Players clip their own lamps and sounders to a spring terminal on the back of a rover. This cover carries the terminal and closes the radio box behind it.

Datum: middle of the box's rear face, y up, z outward.
- Mouth 44 x 31 mm, corner radii 5 mm, in a face 64 x 48 mm with edges rounded to 3 mm.
- M2 threads in that face at (±24.5, ±14).
- Terminal 47 x 21 mm, centred at (0, 3). M2 screws at (±18.5, 3) hold it from outside.
- Two solder lugs, 4 mm wide and 12 mm long, point inward at (±7, 3) with wires on them.
- Thumb pressure on the levers, rain and 6 mm pellets.
- 100 pieces a year.

The terminal's screws come from outside, so the cover itself must hold their threads. A 3 mm plate is too thin for a 4 mm M2 insert. The pilot that centres the cover in the mouth adds another 3 mm just there, and gives the inserts 6 mm of depth.

I print it in PETG, face down with the pilot upward, and solid, so that the inserts have full plastic round them. The plate is 57 x 37 mm, and the pilot has 0.2 mm of play a side and a small lead-in.

One slot, 23 x 9 mm, passes both lugs with their wires already soldered. The terminal's 47 x 21 mm base covers it completely. The four corner screws sink 1.6 mm into counterbores, so their heads lie flush. The terminal's upper corners, rounded to 2 mm, still overhang the two upper heads by 0.1 mm and block their way in and out. So the cover is screwed on first and the terminal after it, with its leads fed through the slot; to open the box, the terminal comes off first.

The model, in build123d:

```python
"""Rear cover."""

from build123d import *

WALL = 3
PLAY = 0.2  # a side, between printed pieces
LEAD_IN = 0.4
MOUTH_W = 44
MOUTH_H = 31
MOUTH_R = 5
PLATE_W, PLATE_H, PLATE_R = 57, 37, 4
PLATE_SCREWS = [(x, y) for x in (-24.5, 24.5) for y in (-14, 14)]
TERMINAL_Y = 3
TERMINAL_POLE = 7
TERMINAL_SCREWS = [(-18.5, TERMINAL_Y), (18.5, TERMINAL_Y)]
M2_CLEAR = 2.4
M2_HEAD_HOLE = 4.4
M2_HEAD_H = 1.6
M2_POCKET = (1.5, 6)


def seats(points, z, way=1):
    """Places at height z whose own z points up (way 1) or down (way -1)."""
    return [Location((x, y, z), (0 if way > 0 else 180, 0, 0)) for x, y in points]


def box_plate():
    """The plate on a box's mouth, with a pilot behind it."""
    with BuildPart() as plate:
        with BuildSketch():
            RectangleRounded(PLATE_W, PLATE_H, PLATE_R)
        extrude(amount=WALL)
        chamfer(plate.edges().group_by(Axis.Z)[-1], 0.8)
        with BuildSketch():
            RectangleRounded(MOUTH_W - 2 * PLAY, MOUTH_H - 2 * PLAY, MOUTH_R - PLAY)
        extrude(amount=-WALL)
        chamfer(plate.edges().group_by(Axis.Z)[0], LEAD_IN)
        with Locations(*seats(PLATE_SCREWS, WALL)):
            CounterBoreHole(M2_CLEAR / 2, M2_HEAD_HOLE / 2, M2_HEAD_H, WALL)
    return plate.part


with BuildPart() as cover:
    add(box_plate())
    with BuildSketch(Plane.XY.offset(WALL)):  # for the terminal's lugs
        with Locations((0, TERMINAL_Y)):
            SlotCenterToCenter(2 * TERMINAL_POLE, 9)
        with Locations(*TERMINAL_SCREWS):
            Circle(M2_POCKET[0])
    extrude(amount=-2 * WALL, mode=Mode.SUBTRACT)

result = cover.part
```
